Two upright 3 mm plywood cheeks on the deck of a model excavator carry its boom. A plate across each end of them has to keep them parallel and square to the deck when a pupil pushes the arm sideways. It carries no ram force. The cheeks' inner faces are 27 mm apart and their top edges 19 mm above the deck. Each cheek has a notch 2.9 mm wide and 5 mm deep, open at the top, where the plate crosses it. The plate goes in from above after the cheeks have been brought together, by hand and without glue. The plywood's thickness is measured, and the cutting programs are posted again to suit it, for each batch of sheet. At least 10 mm is free outside each cheek. The kit needs 20,000 of these plates a year.

The plate must stop the cheeks from closing, spreading and leaning. A cross-halving does all three and goes together from above. I laser-cut it from 3 mm plywood, which the 2.9 mm notches grip.

Two slots, 3 mm wide and open at the bottom, pass over the cheeks and end 14 mm above the deck. The remaining 5 mm fills the notches, so the top edges end level at 19 mm. Between the slots the plate is 27 mm wide and reaches down to the deck. It fills the gap and keeps the cheeks from closing.

Outside the cheeks it has ears that stand out 4 mm, for an overall width of 41 mm. They keep the cheeks from spreading. The ears are only 9 mm high and stay clear of the deck. Their corners have a radius of 1.5 mm, since hands touch them. A 5 mm hole sits in the middle.

CAD program (CadQuery, mm):

```python
"""Foot end."""

import cadquery as cq

T = 3  # plywood
SIDE_PLAY = 0.5  # between nested plates
BOOM_W = 26
FOOT_W = BOOM_W + 2 * (T + SIDE_PLAY)
FOOT_H = 19
FOOT_R = 1.5
END_OVER = 4
END_EAR_H = 9
HALVING, END_HOLE_D = 5, 5  # depth of the cross joint, and a hole in each end plate
FROM_BASE = (True, False, False)

ears = (
    cq.Workplane("XY", origin=(0, FOOT_H - END_EAR_H, 0))
    .box(FOOT_W + 2 * END_OVER, END_EAR_H, T, centered=FROM_BASE)
    .edges("|Z")
    .fillet(FOOT_R)
)
web = cq.Workplane("XY").box(FOOT_W - 2 * T, FOOT_H, T, centered=FROM_BASE)
slots = (
    cq.Workplane("XY")
    .rarray(FOOT_W - T, 1, 2, 1)
    .box(T, FOOT_H - HALVING, T, centered=FROM_BASE)
)
hole = cq.Workplane("XY").center(0, FOOT_H / 2).circle(END_HOLE_D / 2).extrude(T)

result = ears.union(web).cut(slots).cut(hole)
```
